On a walking exoskeleton, a mushroom stop switch has to stand out from the right hip where a palm finds it, and this part carries it on the outside of a metal bracket. The switch has an M12 × 0.75 thread, a 15 mm seat, a body 14 mm long below that seat and a nut 14 mm across flats and 2 mm high; the bracket offers a flat face with two M2.5 threads, 12 mm to either side of the switch's axis and 13 mm above it, and a three-cornered window behind the switch, 40 mm wide above and closing 14 mm below the axis, with a slope 4 mm deep that leads into it from the front. Take a slap of 100 N, rain and sweat; yearly need 500.

A cup with its open side against the bracket does the job. It is moulded in PC-ABS in a plain two-part mould, parted at its foot, with sides that lean 2° so that it releases.

The cup is 11 mm high, so the 14 mm switch body reaches only 3 mm into the bracket's window, where its lead turns away. The roof is 2 mm thick; a 100 N slap shears it round the 15 mm seat with 100 / (π × 15 × 2), about 1 MPa. The cup's foot rests on the bracket above the window and, lower down, only to the rear; under its lower front the slope leaves a gap of 3 to 4 mm. The switch's axis lies 4 mm inside the line between these rests, so a slap on the middle seats the pod, and the screws hold it against one on the front edge.

The outside is 26 mm across with 2 mm walls. That leaves about 21 mm inside under the roof, room for a socket round the nut's 16 mm corners, so the switch is tightened while the pod is still loose in the hand. Two ears, 2.5 mm thick, reach up to the bracket's threads with 2.7 mm holes.

The part in CadQuery (millimetres):

```python
"""Switch pod."""

import math
import cadquery as cq

SWITCH_D = 12
POD_R, POD_H, POD_WALL, POD_EARS, POD_EAR = 13, 11, 2, ((-12, 13), (12, 13)), (7, 2.5)   # wide enough inside for the nut's socket


def sin(a):
    return math.sin(math.radians(a))


def turned(radius, height, rounding):
    """A solid of revolution about z, drawn in by 2 degrees and rounded at the top."""
    return (
        cq.Workplane("XZ")
        .polyline([(0, 0), (radius, 0), (radius - height * sin(2), height), (0, height)])
        .close()
        .revolve(360, (0, 0, 0), (0, 1, 0))
        .faces(">Z")
        .edges()
        .fillet(rounding)
    )


def make_switch_pod():
    """It carries the stop on the right hip, where the wearer sees its lamp and a palm finds it."""
    inside, roof, (ear, thick) = POD_R - POD_WALL, POD_H - POD_WALL, POD_EAR
    pod = turned(POD_R, POD_H, 2)
    for x, y in POD_EARS:
        pod = pod.union(
            cq.Workplane("XY")
            .center(x / 2, y / 2)
            .slot2D(math.hypot(x, y) + ear, ear, math.degrees(math.atan2(y, x)))
            .extrude(thick)
        )
    holes = cq.Workplane("XY").pushPoints(POD_EARS).circle(1.35).extrude(thick)
    switch = cq.Workplane("XY").circle(SWITCH_D / 2 + 0.1).extrude(3 * POD_H / 2, both=True)
    return pod.cut(holes).cut(turned(inside, roof, 0.5)).cut(switch)


result = make_switch_pod()
```
